Three identical members tie the two sides of an underwater vehicle's frame together. The sides' inner faces are 430 mm apart; each side member is 20 mm thick and has a 5.5 mm hole on the crossmember's axis, through which an M5 x 30 screw comes from outside. Gripper, thrusters, ballast and a camera are bolted to these members at places that will shift during trimming. At the bow, a 20 N load hangs 350 mm ahead of the axis and twists the member with 7 N m, which two rails bolted across its top help to resist. Six are needed a year, for fresh and salt water.

Equipment that moves during trimming calls for slots, not drilled patterns. I choose 20 x 20 mm slotted profile in 6063-T6, sawn to 430 mm so that it fits exactly between the sides.

The profile's core hole is extruded at 4.2 mm, which is the tapping size for M5. Each end is simply tapped 14 mm deep. A 30 mm screw through a 20 mm side leaves 10 mm in the thread, two diameters, and does not bottom.

One screw at each end resists twist only by friction. The rails bolted across the top at the bow carry the 7 N m over their length, so the bar needs no second screw or end plate. There are no cross holes at all, which makes the three bars interchangeable. They are anodised black against salt water, and bared only where zinc ballast is bolted on.

CAD program (FreeCAD, mm):

```python
"""Crossbar."""

import FreeCAD as App
import Part
from FreeCAD import Vector

BAR = 20
SLOT_W, SLOT_LIP, SLOT_ROOM, SLOT_DEEP, SLOT_KNEE, CORE_D = 6.2, 1.8, 11, 6.1, 3.4, 4.2
FRAME_W = 470
CROSSBAR_L = FRAME_W - 2 * BAR
UP, DOWN = Vector(0, 0, 1), Vector(0, 0, -1)

HALF = BAR / 2
SLOT_FLOOR = SLOT_ROOM / 2 - (SLOT_DEEP - SLOT_KNEE)
SLOT_SIDE = [(HALF, -HALF + 0.5), (HALF, -SLOT_W / 2), (HALF - SLOT_LIP, -SLOT_W / 2), (HALF - SLOT_LIP, -SLOT_ROOM / 2),
             (HALF - SLOT_KNEE, -SLOT_ROOM / 2), (HALF - SLOT_DEEP, -SLOT_FLOOR)]
PROFILE = [(round(c * u - s * v, 2), round(s * u + c * v, 2)) for c, s in ((1, 0), (0, 1), (-1, 0), (0, -1))
           for u, v in SLOT_SIDE + [(u, -v) for u, v in SLOT_SIDE[::-1]]]


def profile_section():
    corners = [Vector(u, v, 0) for u, v in PROFILE]
    return Part.Face(Part.makePolygon(corners + corners[:1]))


def core_threads(length):
    """The M5 threads in both ends of the core, at the major diameter."""
    return [Part.makeCylinder(5 / 2, 14, Vector(0, 0, 0), UP),
            Part.makeCylinder(5 / 2, 14, Vector(0, 0, length), DOWN)]


bar = profile_section().extrude(UP * CROSSBAR_L)
core = Part.makeCylinder(CORE_D / 2, CROSSBAR_L)

result = bar.cut(core)
for thread in core_threads(CROSSBAR_L):
    result = result.cut(thread)

Part.show(result)
```
